One part has to carry the whole lid latch and its lock inside a centrifuge's housing. Origin: spin axis at table level, front −y.

The latch is 7 mm wide, with its underside at z = 41. It slides 3 mm rearward along x = 0; at rest its ends are at y = −78 and −46, and above z = 49.3 it reaches further forward. A 5.5 mm spring at z = 46.7 pushes it forward and bears at y = −43. A solenoid, 20 × 12 mm, stands at (26, −64) on z = 41, with M2 holes 10 mm apart along x. Its 4 mm bolt runs toward −x at z = 47.3 into the latch. A switch, 6.4 mm thick and centred on the bolt's height, has holes at (28.8, −50.3) and (28.8, −40.8). The bolt's cord turns down at (51, −64).

Housing bosses for 2.9 mm screws end at z = 41, at (−11, −61) and (10.5, −50). Stay below z = 52. A 50 N push on the release can end at the latch's stop or at the bolt. 10,000 a year.

The latch, the solenoid and the housing's bosses share the level z = 41, so the guide is a 2 mm floor just below it, screwed up against the bosses. It is moulded in flame-retardant ABS.

A channel 7.4 mm wide gives the latch 0.2 mm each side. Its end walls, at y = −78 and −43, are the stops for the 3 mm stroke, and the rear one also backs the spring. The front wall ends at z = 46.7, under the latch's overhang.

The channel's lower corners are rounded by 0.8 mm. Two runners, 0.7 mm high, lift the latch clear of them.

The bolt passes through a 4.2 mm slot in the side wall. When someone pushes the locked release, the slot's edge takes the load. The bolt's tip overhangs it, which raises 50 N to about 60 N. The round bolt touches the slot's flat side only along a 2 mm line, and dents it: at the ABS's yield of about 40 MPa the dent is 60 / (2 × 40) = 0.75 mm wide and about 0.04 mm deep, so the edge still backs the bolt.

Two low ribs, 12.2 mm apart, line the solenoid up with that slot. Posts raise the switch to the bolt's height, and a taller one with a 2.6 mm hole turns the cord downward.

The part in build123d (millimetres):

```python
"""Latch guide."""

import math
from build123d import *

DRAFT = 0.6
CLEAR = 3.2
PLAY = 0.2
LATCH_W = 7
GUIDE_Z, GUIDE_T, GUIDE_FRONT, GUIDE_BACK, KEEL_Z = 41, 2, -78, -43, 52.5
GUIDE_CORNER = 0.8
GUIDE_SCREWS = [(-11, -61), (10.5, -50)]
SPRING_Z = 46.7
LOCK_X, LOCK_Y, LOCK_AXIS, LOCK_HOLES, LOCK_STROKE = 26, -64, 6.3, 10, 4
BOLT_D = 4
BOLT_COLLAR = 15.5
CORD_EYE = (51, LOCK_Y)
CORD_HOLE_D = 2.6
SWITCH_T = 6.4
SWITCH_HOLES = [(-4.75, 0, 2.9), (4.75, 0, 2.9)]
LEVER_X, LEVER_Z, LEVER_L, LEVER_PRESSED = -8.6, 10.5, 26, 2.1  # it switches at 5 degrees, with the bolt 1.7 in the latch and 1.3 to go; the bolt's weak spring can't harm it at its stop
BOLT_Z = GUIDE_Z + LOCK_AXIS
LEVER_RISE = LEVER_L * math.sin(math.radians(LEVER_PRESSED))


def tan(degrees):
    return math.tan(math.radians(degrees))


SWITCH = Plane((LOCK_X + BOLT_COLLAR - LOCK_STROKE - LEVER_RISE - LEVER_Z - 0.15, LOCK_Y + 1.1 + LEVER_X + LEVER_L, BOLT_Z), x_dir=(0, -1, 0), z_dir=(1, 0, 0)).location
SWITCH_SCREWS = [Pos((SWITCH * Pos(p)).position) for p in SWITCH_HOLES]


def turned(*points):
    """A solid of revolution about z through the points (r, z); (r, z, radius) rounds that corner."""
    with BuildPart() as body:
        with BuildSketch(Plane.XZ) as profile:
            Polygon(*[p[:2] for p in points], align=None)
            for r, z, radius in [p for p in points if len(p) == 3]:
                fillet(profile.vertices().sort_by_distance((r, z, 0))[0], radius)
        revolve()
    return body.part


def block(x0, x1, y0, y1, z0, z1, draft=0):
    """A box that narrows by its draft from z0 toward z1."""
    with BuildPart() as body:
        with BuildSketch(Plane.XY.offset(z0)), Locations(((x0 + x1) / 2, (y0 + y1) / 2)):
            Rectangle(x1 - x0, y1 - y0)
        extrude(amount=z1 - z0, taper=draft)
    return body.part


def edge_near(body, point):
    return min(body.edges(), key=lambda edge: edge.distance_to(point))


def pilot(d, depth):
    """A cored hole, from its mouth upward."""
    return turned((0, 0), (d / 2 + 0.05, 0), (d / 2 + 0.05 - depth * tan(DRAFT), depth), (0, depth))


x, top, slot, end = LATCH_W / 2 + PLAY, KEEL_Z - 1, (BOLT_D + PLAY) / 2, CORD_EYE[0] + 4
with BuildPart() as channel:
    add(block(-x, x, GUIDE_FRONT, GUIDE_BACK, GUIDE_Z - GUIDE_CORNER + 0.1, top, -DRAFT))
    fillet(channel.edges().group_by(Axis.Z)[0], GUIDE_CORNER)
with BuildPart() as guide:
    with BuildSketch(Plane.XY.offset(GUIDE_Z - GUIDE_T)) as floor:
        Polygon((-x - 3, GUIDE_FRONT - 3), (x + 3, GUIDE_FRONT - 3), (LOCK_X + 11, LOCK_Y - 9), (end, LOCK_Y - 3), (end, LOCK_Y + 4),
                (LOCK_X + 7, GUIDE_BACK + 7), (-x - 3, GUIDE_BACK + 7), (-16, LOCK_Y + 8), (-16, LOCK_Y - 2), align=None)
        fillet(floor.vertices(), 2)
        with Locations(*GUIDE_SCREWS):
            Circle(CLEAR / 2, mode=Mode.SUBTRACT)
        with Locations((LOCK_X, LOCK_Y)), GridLocations(LOCK_HOLES, 0, 2, 1):
            Circle(1.2, mode=Mode.SUBTRACT)
    extrude(amount=GUIDE_T)
    with BuildSketch(Plane.XY.offset(GUIDE_Z)), Locations((0, (GUIDE_FRONT + GUIDE_BACK) / 2)):
        RectangleRounded(2 * (x + GUIDE_T), GUIDE_BACK - GUIDE_FRONT + 2 * GUIDE_T, GUIDE_T)
    extrude(amount=top - GUIDE_Z, taper=DRAFT)
    fillet(edge_near(guide, (x + GUIDE_T, LOCK_Y, GUIDE_Z)), GUIDE_CORNER)
    add(channel.part, mode=Mode.SUBTRACT)
    with GridLocations(3.8, 0, 2, 1):  # two runners lift the latch clear of the round corners, and its seam and gate clear of the floor
        add(block(-0.7, 0.7, GUIDE_FRONT - 1, GUIDE_BACK + 1, GUIDE_Z - 1, GUIDE_Z, 3))
    add(block(-x - 3, x + 3, GUIDE_FRONT - 4, GUIDE_FRONT + 1, SPRING_Z, top, -1), mode=Mode.SUBTRACT)
    add(block(0, x + 3, LOCK_Y - slot, LOCK_Y + slot, BOLT_Z - slot - PLAY, top, -1), mode=Mode.SUBTRACT)  # backs the bolt
    with Locations((LOCK_X, LOCK_Y)), GridLocations(0, 13.4, 1, 2):  # these line the solenoid up with the slot
        add(block(-9, 9, -0.6, 0.6, GUIDE_Z, GUIDE_Z + 1.5, DRAFT))
    posts = [(Pos(p.position.X, p.position.Y), 1.8, BOLT_Z - SWITCH_T / 2) for p in SWITCH_SCREWS] + [(Pos(CORD_EYE), CORD_HOLE_D, BOLT_Z - 0.5)]
    for place, d, height in posts:
        add(place * turned((0, GUIDE_Z), (d / 2 + 1.7, GUIDE_Z), (d / 2 + 1.6, height), (0, height)))
        add(place * Pos(0, 0, height) * Rot(180, 0, 0) * pilot(d, height - GUIDE_Z + GUIDE_T), mode=Mode.SUBTRACT)

result = guide.part
```
